- Closes a wound stator slot toward the rotor, and keeps the two coils in it apart; up to 540 V stands between them.
- Datum: the motor's axis and the slot's centre line.
- Slot mouth: 3.5 mm wide. Behind it two film lips slope outward, with 5.3 mm between their edges.
- A lane 3 mm wide runs between the coils, to the film on the slot's floor at radius 74.6.
- The stack is 70 mm long. Past its ends the wedge slides between coil guards that stand 9.2 mm apart.
- Rotor surface at radius 51.25. Fitted from the end after winding, then varnished.
- 144,000 a year.

One section serves the whole length, so it is an extruded profile in PA6-GF30 V0, sawn to length. It is a T.

The head is 8.4 mm wide. It overlaps each film lip by about 1.5 mm, and still passes between the guards with 0.4 mm on either side. Its front follows the slope of the lips, so it bears on them flat and cannot come out toward the rotor.

The blade is 1.2 mm thick in the 3 mm lane, which leaves room to slide past uneven turns. Varnish drains from gaps as wide as the 0.9 mm on either side, but it bonds the head to the film lips, and that fixes the piece. It reaches radius 74.3, just short of the floor's film, so the coils are parted over their full depth. At 86 mm the wedge runs 8 mm past each end of the stack, where the coils still lie side by side.

The part in CadQuery (millimetres):

```python
"""Slot wedge."""

import math
import cadquery as cq

SHEET = 0.5
SHEETS = 140
STACK = SHEET * SHEETS
SLOTS = 12
TOOTH_W = 15
TOOTH_FROM = 55
TOOTH_TO = 72.3
TIP = (52.3, 12.2)
LINER_T = 0.25
WEDGE_W, WEDGE_T, WEDGE_TO, WEDGE_OUT = 8.4, 1.2, 74.3, 8


def slot_wall():
    """Corners of a slot that lies along X, from the tip of one tooth round to the tip of the next."""
    half = math.radians(180 / SLOTS)
    c, s = math.cos(half), math.sin(half)
    side = [(x * c + y * s, y * c - x * s) for x, y in (TIP, (TOOTH_FROM, TOOTH_W / 2), (TOOTH_TO, TOOTH_W / 2))]
    return side + [(TOOTH_TO / c, 0)] + [(x, -y) for x, y in side[::-1]]


WEDGE_L = STACK + 2 * WEDGE_OUT


def wedge_section():
    """A T in a slot that lies along X. Its head shuts the slot behind the liner's lips, and its blade parts the two coils."""
    tip, root = (cq.Vector(*p) for p in slot_wall()[:2])
    slant = (root - tip).normalized()

    def lip(y):
        return tip.x - ((y + tip.y) * slant.x + LINER_T) / slant.y

    ear, blade = WEDGE_W / 2, WEDGE_T / 2
    side = [(lip(ear), ear), (lip(ear) + WEDGE_T, ear), (lip(blade) + WEDGE_T, blade), (WEDGE_TO, blade)]
    return [(lip(0), 0), *[(x, -y) for x, y in side], *side[::-1]]


wedge = cq.Workplane("XY").polyline(wedge_section()).close().extrude(WEDGE_L)

result = wedge
```
